Design the core sheet for a rotor that gives 260 N m at peak and turns at 2000 rpm. The stack is 203 mm long and carries rings of eight magnets. Flux in this core is steady.

All radii are from the axis. The shaft seat is 60.04 mm across, with one 14 mm key whose top stands at 33.5 mm. Magnets are 38 degree arcs, 45 degrees apart, from 58.05 to 64 mm radius. They are glued on and need locating sideways while the glue sets.

To smooth the torque, the stack is built as four equal packets, each standing 1.25 degrees on from the last. All use the same shaft key, and we will pay for only one die. Inertia should be low, as the motor reverses all day. For 400 motors a year, say how many sheets you need.

Steady flux makes hardly any eddy loss, so the sheet can be thick and plain: DC01, 1.75 mm. A stack then takes 116 sheets, or 46,400 a year, stamped in one progressive die.

The core is 116 mm across. Between the magnets stand eight ribs, 6.9 mm wide and 1.8 mm high, which place them while the glue sets. The gap there is about 7.1 mm.

One die serves all four packets because the bore has four key notches, each 91.25 degrees on from the one before. Turning a packet to the next notch steps it by the 1.25 degrees. The notches are 14.1 mm wide and reach 34 mm radius, just clear of the key.

The bore is 59.915 to 60 mm, so every sheet is tight on the shaft and goes on hot, at 250 °C. Eight 14 mm holes on an 88 mm circle take 2 kg out of the stack, and leave 7 mm of iron outside them.

The model, in build123d:

```python
"""Rotor lamination."""

import math
from build123d import *

SLOTS = 36
POLES = 8
POLE_SHEET = 1.75
ROTOR_D, ROTOR_BORE, LIGHTENING_PCD, LIGHTENING_D = 116, 59.96, 88, 14  # the bore is shrunk on at 250 C
PACKETS = 4  # each is turned on to the next of the sheet's four key notches
SKEW = 360 / math.lcm(SLOTS, POLES) / PACKETS  # one period of cogging over the stack
PACKET_TURN = 360 / PACKETS + SKEW
POLE_RIB_W, POLE_RIB_H, POLE_RIB_R = 6.9, 1.8, 0.9  # the ribs that place the magnets
CORE_NOTCH = (14.1, 34)


def polar(r, degrees):
    return r * math.cos(math.radians(degrees)), r * math.sin(math.radians(degrees))


def circle_of(pcd, count, first=0):
    return [polar(pcd / 2, first + 360 * k / count) for k in range(count)]


with BuildPart() as lamination:
    with BuildSketch():
        Circle(ROTOR_D / 2)
        with PolarLocations(ROTOR_D / 2, POLES, start_angle=180 / POLES):
            RectangleRounded(2 * POLE_RIB_H, POLE_RIB_W, POLE_RIB_R)
        Circle(ROTOR_BORE / 2, mode=Mode.SUBTRACT)
        for k in range(PACKETS):
            Rectangle(*CORE_NOTCH, rotation=-k * PACKET_TURN, align=(Align.CENTER, Align.MIN), mode=Mode.SUBTRACT)
        with Locations(*circle_of(LIGHTENING_PCD, POLES, 180 / POLES)):
            Circle(LIGHTENING_D / 2, mode=Mode.SUBTRACT)
    extrude(amount=POLE_SHEET)

result = lamination.part
```
